Our flying camera carrier balances about a pivot, with batteries above it and the camera below. To trim it, crews add or remove weights on top of the batteries. Two are fitted as standard, so we need 20 a year.

Each should shift the balance by about 3 N m, measured with the carrier lying on its side. The weights sit about 670 mm above the pivot.

They go over two upright M6 studs, 110 mm apart and centred over the batteries, and are held by hand nuts. The studs leave 18 mm of height for the whole stack. The cover above leaves room within 110 mm of the centre. It is damp inside at times, and hands reach in there.

The balance figure gives the mass: 3 / (9.81 x 0.67) = 0.46 kg. In aluminium a plate of the same size would have only a third of the weight, and two thick enough would need 22 mm, more than the 18 mm there are. Mild steel is cheap and dense, so I use it, zinc-plated against damp.

A laser-cut plate of 160 x 96 x 4 mm weighs 0.48 kg and gives 3.2 N m. Two stack to 8 mm, which leaves room on the studs for two more. The corners lie within 93 mm of the centre, clear of the cover, and are rounded to 8 mm for the hands that reach in. Laser cutting leaves the edges of both faces sharp enough to cut a finger, so they are deburred and broken by 0.5 mm all round, at the holes too, before the plate is zinc-plated.

Two 6.6 mm holes, 110 mm apart, drop over the studs without a fight. The plate is symmetrical, so it fits either way round and either way up.

The model, in build123d:

```python
"""Trim weight."""

from build123d import *

CLEAR = {2: 2.4, 3: 3.4, 4: 4.5, 5: 5.5, 6: 6.6}
stud_x = 55
weight_size = (160, 96, 4)
edge_break = 0.5  # hands reach in; broken before zinc-plating
DOWN = (Align.CENTER, Align.CENTER, Align.MAX)


def top(z):
    """A face that looks up, at height z."""
    return Plane.XY.offset(z)


def bore(face, spots, d, depth, mouth=0):
    """Round holes; mouth chamfers them."""
    with Locations(face), Locations(*spots):
        Cylinder(d / 2, depth, align=DOWN, mode=Mode.SUBTRACT)
        if mouth:
            Cone(d / 2, d / 2 + mouth, mouth, align=DOWN, mode=Mode.SUBTRACT)


studs = [(stud_x, 0), (-stud_x, 0)]


def stud_plate(length, width, thickness):
    with BuildSketch() as sketch:
        RectangleRounded(length, width, 8)
    extrude(sketch.sketch, thickness)
    bore(top(thickness), studs, CLEAR[6], thickness)


with BuildPart() as part:
    stud_plate(*weight_size)
    chamfer(part.edges().group_by(Axis.Z)[0] + part.edges().group_by(Axis.Z)[-1], edge_break)

result = part.part
```
